Each end of a stainer's see-through lid needs a side wall that keeps the vapour of ethanol and xylene in and holds the curved shell in shape. The shell is 5 mm acrylic, and the wall joins its inner face.

Coordinates: y back from the machine's front face, z up from the bench, x from its middle. The shell's inner face runs straight from (y 5.2, z 308.3) to (0.2, 403.4), follows a 165 mm radius about (165, 412), then runs flat at z 577 to y 565. The shell ends at x ±520.

Below, the fixed side cover's top slopes from (12, 308) to (566, 480); the front panel's top lies at z 308. A rear wall starts at y 566. Inside, nuts for the gas springs reach x ±513 at (512, 523). The lid turns up about (565.5, 586), and only the shell's front edge may bear when it shuts.

Users wipe it with soapy water. We need 400 a year, two per machine.

The wall is a flat piece of acrylic, the shell's own material, so solvent cement joins the two and they grow alike with heat. It is laser-cut with no bends or holes, and the same piece serves both ends. The laser leaves stress in the edges, which the cement, and later the ethanol and xylene vapour, would craze. So each piece is annealed at 80 °C for at least two hours and cooled slowly before it is cemented.

Its upper edge follows the shell's inner face for about 760 mm and is the cemented face, so the sheet's thickness is the width of the joint. At 6 mm, with the outer face flush with the shell's end at x 520, the inner face lies at 514. That is 1 mm clear of the gas springs' nuts; 8 mm sheet would hit them.

The lower edge runs 1 mm above the side cover's slope and the front panel, so the shell alone lands at the front. The rear edge stops at y 565, 1 mm short of the wall. The hinge lies above that edge, so opening swings it forward, away from the wall.

The model, in build123d:

```python
"""Hood cheek, drawn flat: the solid's x runs back from the machine's front face, its y up from the bench, and its z through the sheet."""

import math
from build123d import *

X = Vector(1, 0, 0)
TOP = 582
PANEL = 12
SILL_TOP = 308
WALL_Y, SLOPE_TOP = 566, 480
HOOD_T = 5
CHEEK_T = 6
HOOD_R = 170
HOOD_LEAN = 3
HOOD_NOSE = -5
HOOD_END = WALL_Y - 1
HOOD_CENTRE = (HOOD_NOSE + HOOD_R, TOP - HOOD_R)
LEAN = Vector(0, -math.sin(math.radians(HOOD_LEAN)), math.cos(math.radians(HOOD_LEAN)))  # up the hood's front
OUT = X.cross(LEAN)
KNEE = Vector(0, *HOOD_CENTRE) + OUT * HOOD_R  # where the straight front meets the curve
HOOD_FRONT = (KNEE.Z - SILL_TOP) / LEAN.Z


def hood_line(depth, drop=0):
    """The hood's profile, depth under its outer face."""
    knee = KNEE - OUT * depth
    foot, crown = knee - LEAN * (HOOD_FRONT - drop), (HOOD_CENTRE[0], TOP - depth)
    Line((foot.Y, foot.Z), (knee.Y, knee.Z))
    RadiusArc((knee.Y, knee.Z), crown, HOOD_R - depth)
    Line(crown, (HOOD_END, TOP - depth))
    return (foot.Y, foot.Z), (HOOD_END, TOP - depth)


with BuildPart() as cheek:
    with BuildSketch():
        with BuildLine():
            foot, end = hood_line(HOOD_T, 0.7)
            Polyline(end, (HOOD_END, SLOPE_TOP + 1), (PANEL, SILL_TOP + 1), foot)
        make_face()
    extrude(amount=CHEEK_T)

result = cheek.part
```
